The operator of a welding positioner, in gloves, sets it from this panel on the end of the control box. It carries two rotary switches with 48 mm square plates, each with a shaft and four M4 screws on a 36 mm square; a speed knob on an M8 potentiometer with a locating tab 11.5 mm from its middle; and a 22 mm selector switch. The panel meets the machine's side plate on one edge, where it covers the end of the box's 2 mm wall, which is screwed to that plate, and the box's floor at the bottom. The lid's inner faces lie 145.5 mm out from the plate and 135.5 mm above the box's underside. Its M4 screws come in 10 mm behind the panel's face: on top at 17 and 133 mm from the plate, and on the side at heights 11 and 124 mm. 300 a year.

Four controls must share 145 by 135 mm and still suit a gloved hand. The two switches go side by side in the upper row, 74 mm apart, which leaves 26 mm between their plates. Knob and selector sit 65 mm lower, so a hand on one row stays off the other.

The sheet is 2 mm DC01. Lips on the top and outer edges are bent back 18 mm. They stiffen the face against the push of a hand, and give the lid something to be screwed to. Each carries two pressed-in M4 nuts, since a thread in 2 mm sheet would soon strip in a lid that is opened for repairs. The other two edges stay flat for welding to the box.

The laser cuts every opening: 10 mm for the shafts, 4.5 mm for the switches' screws, 22.3 mm for the selector, and 8.3 mm for the potentiometer with a 3 mm hole beside it, whose tab stops the body turning with the knob.

The model, in OpenSCAD:

```openscad
// Front panel, drawn where it stands in the machine, with z up from the shop floor.
//
// The side plate's face is at x = -266 and the panel reaches out from it toward -x; the box's underside is at z = 190,
// and the panel's face at y = -154, looking toward -y.

$fn = 96;
eps = 0.01;

CLEAR_M4 = 4.5;   // ISO 273 clearance hole
CLINCH_M4 = 5.4;  // self-clinching nut: hole

RAIL_X = 260;
PLATE_T = 12;
PLATE_OUT = RAIL_X + PLATE_T / 2;
SKIN_T = 1.5;
SHEET_T = 2;
BEND_R = 1.5;
BOX_X = -413;
BOX_FRONT = -154;
BOX_BOTTOM = 190;
BOX_TOP = 327;
BOX_LIP = 18;
LID_SCREWS_X = [-399, -283];
LID_SCREWS_Z = [201, 314];
LID_SCREWS_Y = BOX_FRONT + 10;
CAM_SWITCHES = [[-375, 292], [-301, 292]];
CAM_SHAFT_HOLE = 10;
CAM_SWITCH_SCREWS = [for (x = [-18, 18], y = [-18, 18]) [x, y]];
KNOB_AT = [-375, 227];
POT_HOLE = 8.3;
POT_TAB = [11.5, 3];
SELECTOR_AT = [-310, 227];
BUTTON_HOLE = 22.3;  // IEC 60947-5-1 hole

PANEL_LEFT = BOX_X + SKIN_T;
PANEL_TOP = BOX_TOP - SKIN_T;
bend = BEND_R + SHEET_T;

module holes(points, diameter) {
    for (p = points) translate(p) circle(d = diameter);
}

// A clinch nut's hole through the sheet, up from its mouth
module nut_hole() {
    translate([0, 0, -eps]) cylinder(d = CLINCH_M4, h = SHEET_T + 2 * eps);
}

function bend_arc(r, from, to, steps = 24) =
    [for (i = [0 : steps]) let (a = from + (to - from) * i / steps) [bend + r * cos(a), bend + r * sin(a)]];

// The section of a bent sheet, its outer corner at the origin and its legs along +x and +y
module bent(leg_x, leg_y) {
    polygon(concat(
        [[leg_x, 0]],
        bend_arc(bend, 270, 180),
        [[0, leg_y], [SHEET_T, leg_y]],
        bend_arc(BEND_R, 180, 270),
        [[leg_x, SHEET_T]]
    ));
}

// The flat face of the panel, in (x, z), up to where its two lips bend away
module front_panel_blank() {
    difference() {
        translate([PANEL_LEFT + bend, BOX_BOTTOM])
            square([-PLATE_OUT - PANEL_LEFT - bend, PANEL_TOP - bend - BOX_BOTTOM]);
        holes(CAM_SWITCHES, CAM_SHAFT_HOLE);
        for (at = CAM_SWITCHES) translate(at) holes(CAM_SWITCH_SCREWS, CLEAR_M4);
        holes([KNOB_AT], POT_HOLE);
        holes([KNOB_AT + [POT_TAB[0], 0]], POT_TAB[1]);
        holes([SELECTOR_AT], BUTTON_HOLE);
    }
}

difference() {
    union() {
        translate([0, BOX_FRONT + SHEET_T, 0])
            rotate([90, 0, 0])
                linear_extrude(SHEET_T) front_panel_blank();

        // top lip
        translate([PANEL_LEFT + bend, BOX_FRONT, PANEL_TOP])
            rotate([90, 0, 90])
                linear_extrude(-PLATE_OUT - PANEL_LEFT - bend)
                    mirror([0, 1]) bent(BOX_LIP, bend + 1);

        // left lip
        translate([PANEL_LEFT, BOX_FRONT, BOX_BOTTOM])
            linear_extrude(PANEL_TOP - bend - BOX_BOTTOM)
                bent(bend + 1, BOX_LIP);
    }

    // lid nuts
    for (x = LID_SCREWS_X)
        translate([x, LID_SCREWS_Y, PANEL_TOP - SHEET_T]) nut_hole();
    for (z = LID_SCREWS_Z)
        translate([PANEL_LEFT + SHEET_T, LID_SCREWS_Y, z]) rotate([0, -90, 0]) nut_hole();
}
```
